The gripper of a rover's arm rolls about its own axis. This part is the shaft that it turns on, and it houses the motor that closes the jaws.
- Datum: x along the tool from the wrist's axis.
- Two bearings, 30 × 42 × 7, at x = 39 to 46 and 49 to 56.
- Jaw motor: 22 across, 66 long, front face at x = 106, pilot 12, four M2.5 on a 17 circle. Its lead screw goes on forward, its wires backward.
- Gripper palm: bore 30.2, ending at x = 110; three M3 screws enter radially at x = 80, at 30, 150 and 270°.
- Loads: 3 kg held at x = 226; screw thrust 500 N, 700 N at stall; roll torque 3 N m.
- Dusty surroundings, one needed a year.

Putting the motor inside the shaft saves its length in front of the wrist, so the part becomes a turned 6061 tube, 71 long. It is 30 outside for bearings and palm, and 22.4 inside for the motor, which leaves 3.8 of wall.

The load bends it with 29.4 N × 0.18 m = 5.3 N m. At a section modulus of 1,830 mm³ that is 3 MPa, so the wall is set by the M3 threads and not by strength.

A collar of 33, 3 wide, stands between the bearings and locates both inner rings. They sit close: 5.3 N m over 10 mm between their middles puts 530 N on each. They bear that, but any play in them shows at the tips.

The front end closes to a 4 mm wall with a 12.1 pilot bore. The motor is screwed to it from outside, and the wall takes the jaw thrust. The rear stays open for motor and wires.

CAD program (CadQuery, mm):

```python
"""Tool spindle. The datum's x is z here, and also counts from the wrist's axis."""

import math
import cadquery as cq

BEARING_BORE, BEARING_WIDTH = 30, 7  # 6806
LEAD_IN = 0.4
TOOL_BEARINGS = (39, 49)
MOTOR_D, MOTOR_PILOT, MOTOR_CIRCLE, MOTOR_SCREW_CLEAR = 22, 12, 17, 2.9
GRIP_MOTOR_X, SPINDLE_END, PALM_SCREW_X = 106, 110, 80
PALM_SCREW, PALM_THREAD = 3, 5.2


def polar(radius, angle):
    return radius * math.cos(math.radians(angle)), radius * math.sin(math.radians(angle))


def make_tool_spindle():
    start, shoulder_end = TOOL_BEARINGS
    shoulder_start = start + BEARING_WIDTH
    seat, shoulder = BEARING_BORE / 2, 33 / 2
    pocket, pilot = (MOTOR_D + 0.4) / 2, (MOTOR_PILOT + 0.1) / 2

    # The half section, with mouths and outer shoulders chamfered
    spindle = (
        cq.Workplane("XZ")
        .polyline([
            (seat - LEAD_IN, start),
            (seat, start + LEAD_IN),
            (seat, shoulder_start),
            (shoulder - LEAD_IN, shoulder_start),
            (shoulder, shoulder_start + LEAD_IN),
            (shoulder, shoulder_end - LEAD_IN),
            (shoulder - LEAD_IN, shoulder_end),
            (seat, shoulder_end),
            (seat, SPINDLE_END - LEAD_IN),
            (seat - LEAD_IN, SPINDLE_END),
            (pilot + LEAD_IN, SPINDLE_END),
            (pilot, SPINDLE_END - LEAD_IN),
            (pilot, GRIP_MOTOR_X),
            (pocket, GRIP_MOTOR_X),
            (pocket, start + LEAD_IN),
            (pocket + LEAD_IN, start),
        ])
        .close()
        .revolve(360, (0, 0, 0), (0, 1, 0))
    )

    # Motor screws
    spindle = spindle.cut(
        cq.Workplane("XY", origin=(0, 0, SPINDLE_END + 1))
        .polarArray(MOTOR_CIRCLE / 2, 45, 360, 4)
        .circle(MOTOR_SCREW_CLEAR / 2)
        .extrude(-(SPINDLE_END - GRIP_MOTOR_X + 2))
    )

    # Palm screws, tapped through the wall
    for angle in (30, 150, 270):
        x, y = polar(seat, angle)
        inward = cq.Plane(origin=(x, y, PALM_SCREW_X), xDir=(0, 0, 1), normal=(-x, -y, 0))
        spindle = spindle.cut(
            cq.Workplane(inward)
            .workplane(offset=-1)
            .circle(PALM_SCREW / 2)
            .extrude(PALM_THREAD + 1)
        )
    return spindle


result = make_tool_spindle()
```
